Fourteen magnets, each 14 x 5.8 x 1.6 mm and about 1 g, circle a motor's stator. Design the ring that backs them: it closes their magnetic circuit and holds them against spin.

Heights are from the motor's mounting face. The magnets stand from 12 to 26, bonded, with their outer faces on a 35.66 mm circle. Above, an aluminium cap enters the ring with a spigot of the same diameter, from 23.5 to 28.3, notched up to 26 for the magnets' upper ends, under a rim 39 mm across. Below, the motor's leads pass out with their tops no higher than 9.7. The finished rotor must be balanced by adding a little putty somewhere inside.

Speed is 14,400 rpm. The motor is open to damp air and dust. Yearly need: 8,000.

Only a magnetic material will carry the flux from one magnet to the next, so this is mild steel, turned and bored from tube in one chucking so that both diameters run true.

The bore is 35.7 mm, which leaves 0.02 mm all round for adhesive. The outside is 39 mm, flush with the cap's rim. The 1.65 mm wall between them should carry about 1.7 T, an estimate to be tested; a much thinner wall would saturate.

Strength is no worry. At 14,400 rpm each magnet presses outward with about 39 N, and with the ring's own mass that gives roughly 10 MPa. The same force seats the magnets on the steel instead of pulling at the bond.

The ring runs from 10.5 to 28.3. Its lower edge clears the leads by at least 0.8 mm, and the 1.5 mm of skirt below the magnets is the place for balancing putty. It is painted against rust on the outside and the lower edge only. The bore and the upper edge are masked, for even 0.02 mm of paint would fill the gap for the adhesive. Once the magnets are in, a thin film of epoxy over the bare steel between and below them keeps off the damp.

The model, in CadQuery:

```python
"""Rotor ring. The steel flux ring behind the magnets. The finished rotor is balanced to G6.3 with epoxy putty inside its skirt"""

import cadquery as cq

BELL_D = 39
RING_BORE = 35.7
RING_Z = 10.5
BELL_Z = 28.3
LEAD_IN = 0.3

out, bore, c = BELL_D / 2, RING_BORE / 2, LEAD_IN

# Half section from (radius, z) corners, standing on the xz plane.
result = (
    cq.Workplane("XZ")
    .polyline([
        (bore, RING_Z),
        (out - c, RING_Z),
        (out, RING_Z + c),
        (out, BELL_Z),
        (bore + c, BELL_Z),
        (bore, BELL_Z - c),
    ])
    .close()
    .revolve(360, (0, 0, 0), (0, 1, 0))
)
```
